The diver reads a small display through the front of a sealed metal keypad. This part lets the light out and keeps the sea out.

The seat, centred on the display and measured from the keypad's front face:
- a pocket of 23.4 × 39.4 mm with R2.7 corners, 3.5 mm deep
- behind it, an opening of 17 × 33 mm through to the display

The part must be sealed into the pocket for good and may stand up to 1 mm proud of the front. Outside pressure reaches 15 bar, with air at normal pressure behind. It must stay clear, and survive knocks from tools and cylinders. Ten a year.

Clear polycarbonate takes knocks that would crack glass or acrylic. At ten a year the window is milled from clear plate.

It measures 23 × 39 mm with R2.5 corners, which leaves 0.2 mm all round for the adhesive. The sea presses it onto the pocket's floor, so the bond seals but does not have to carry the load.

The thickness is 4 mm. Over the free 17 mm span, 15 bar bend it with about 0.6 × 1.5 × 17² / 4² = 16 MPa, well below the 60 MPa or so at which polycarbonate yields. The rim rests on a ledge 3 mm wide and presses it with about 4 MPa.

The front stands 0.5 mm proud. Both faces are plain and flat, so there is no step to distort the picture.

The model, in build123d:

```python
"""Window. z = 0 is its back, which lies on the pocket's floor, 3.5 mm behind the keypad's front face; +z points out to the diver."""

import math
from build123d import *

def rounded_path(points, close=False):
    """Straights and arcs through (x, y) or (x, y, corner radius)."""
    spots, edges, stops = [Vector(*p[:2]) for p in points], [], []
    for k, row in enumerate(points):
        here = spots[k]
        if len(row) < 3:
            stops.append((here, None, here))
            continue
        a, b = ((other - here).normalized() for other in (spots[k - 1], spots[(k + 1) % len(spots)]))
        half = math.radians(a.get_angle(b)) / 2
        leg = row[2] / math.tan(half)
        stops.append((here + a * leg, here + (a + b).normalized() * (row[2] / math.sin(half) - row[2]), here + b * leg))
    for k, (start, middle, end) in enumerate(stops):
        if middle is not None:
            edges.append(Edge.make_three_point_arc(start, middle, end))
        following = stops[(k + 1) % len(stops)][0]
        if (close or k < len(stops) - 1) and (following - end).length > 1e-6:
            edges.append(Edge.make_line(end, following))
    return Wire(edges)


def prism(points, start, end, plane=Plane.XY, mode=Mode.ADD):
    """An outline on a plane, extruded from start to end along the plane's normal."""
    outline = Face(rounded_path(points, close=True)).moved(plane.offset(start).location)
    extrude(outline, end - start, dir=plane.z_dir, mode=mode)


def oblong(x0, x1, y0, y1, radius=0):
    return [(x, y, radius) if radius else (x, y) for x, y in ((x0, y0), (x1, y0), (x1, y1), (x0, y1))]


def centred(length, width, radius=0):
    return oblong(-length / 2, length / 2, -width / 2, width / 2, radius)


WINDOW = (23, 39, 2.5)
WINDOW_T = 4


def make_window():
    with BuildPart() as window:
        prism(centred(*WINDOW), 0, WINDOW_T)
    return window.part


result = make_window(*())
```
